Needed: the fixed contact of a safety switch in a pet ball, 200,000 a year. When the ball is opened, a sprung pin moves out and its flange must touch this contact, which is soldered to the circuit board.

Datum: a housing post, 4.25 mm thick, that stands through the board; z = 0 is the board's underside, and the contact lies below it.

- Solder hole: 1.2 mm, at x = -2.5, y = -3, in a board 1 mm thick.
- Pin: axis parallel to y at x = -12, z = -2.5; 4 mm thick, with an 8 mm flange.
- Ball open: the flange's face arrives at y = 7.4 with 1.2 N. Ball closed: it stands 2 mm lower and must be clear.
- The contact must never touch the pin's shank.
- A plastic housing wall stands at y = 8.
- Knocks and hopping must not shift it.

A bent wire does this without a tool of its own. I use 0.5 mm spring steel, tinned for the solder joint.

Two close coils of 4.5 mm inside diameter sit round the housing's post, so knocks are taken there and not by the solder alone. From the coils a tail runs back and turns up through the board with a 1 mm bend; the 1.2 mm hole takes in part of that bend, and 0.75 mm stands out above for the solder.

On the other side a leg rises, turns through a 3 mm bend and runs across the flange's path. It ends 2.7 mm to the side of the pin's axis: at least 0.7 mm clear of the shank, yet over the flange's rim. The leg lies from y = 7.4 to 7.9, only 0.1 mm from the housing's wall. The flange pushes it against that wall, so the contact force is the pin's 1.2 N and does not depend on how stiff the wire is.

The part in FreeCAD (millimetres):

```python
"""Contact wire. A tail through the board, two coils round a post of the box, and a leg that reaches over the pin's flange; the board is at z = 0."""

import math

import FreeCAD as App
import Part
from FreeCAD import Vector

INNER_SCREW = (12, 19.5)
PIN_FLANGE = 0.8
FLANGE_AT = 24.1
PIN_TRAVEL = 2
WIRE_D, COIL_R, COIL_TURNS, COIL_PITCH, WIRE_BEND_R, WIRE_TIP = 0.5, 2.5, 2, 0.55, 3, 2.7
WIRE_LEAD = 2.25
TAIL_BEND_R = 1
TAIL_LENGTH = 1
WIRE_RISE = FLANGE_AT + PIN_FLANGE + PIN_TRAVEL + WIRE_D / 2 - INNER_SCREW[1] - WIRE_BEND_R
WIRE_REACH = INNER_SCREW[0] - COIL_R - WIRE_BEND_R - WIRE_TIP


def bent_wire(start, bend_start, bend_centre, bend_end, end):
    """A round wire from start to end with one quarter bend."""
    radius = (bend_start - bend_centre).Length
    middle = bend_centre + (bend_start + bend_end - bend_centre * 2) * math.sqrt(0.5)
    assert radius > WIRE_D / 2
    path = Part.Wire([
        Part.LineSegment(start, bend_start).toShape(),
        Part.Arc(bend_start, middle, bend_end).toShape(),
        Part.LineSegment(bend_end, end).toShape(),
    ])
    profile = Part.Wire([Part.makeCircle(WIRE_D / 2, start, bend_start - start)])
    return path.makePipeShell([profile], True, False)


z = -WIRE_D / 2 - COIL_TURNS * COIL_PITCH
leg = bent_wire(
    Vector(-COIL_R, 0, z),
    Vector(-COIL_R, WIRE_RISE, z),
    Vector(-COIL_R - WIRE_BEND_R, WIRE_RISE, z),
    Vector(-COIL_R - WIRE_BEND_R, WIRE_RISE + WIRE_BEND_R, z),
    Vector(-COIL_R - WIRE_BEND_R - WIRE_REACH, WIRE_RISE + WIRE_BEND_R, z),
)

tail_z = -WIRE_D / 2
tail = bent_wire(
    Vector(-COIL_R, 0, tail_z),
    Vector(-COIL_R, -WIRE_LEAD, tail_z),
    Vector(-COIL_R, -WIRE_LEAD, tail_z + TAIL_BEND_R),
    Vector(-COIL_R, -WIRE_LEAD - TAIL_BEND_R, tail_z + TAIL_BEND_R),
    Vector(-COIL_R, -WIRE_LEAD - TAIL_BEND_R, tail_z + TAIL_BEND_R + TAIL_LENGTH),
)

# the two close coils are drawn as one ring
ring_width = WIRE_D + 0.02
ring_height = WIRE_D / 2 - z + 0.02
ring_base = Vector(0, 0, (z - WIRE_D / 2) / 2 - ring_height / 2)
coils = Part.makeCylinder(COIL_R + ring_width / 2, ring_height, ring_base).cut(
    Part.makeCylinder(COIL_R - ring_width / 2, ring_height, ring_base)
)

result = coils.multiFuse([leg, tail]).removeSplitter()
Part.show(result)
```
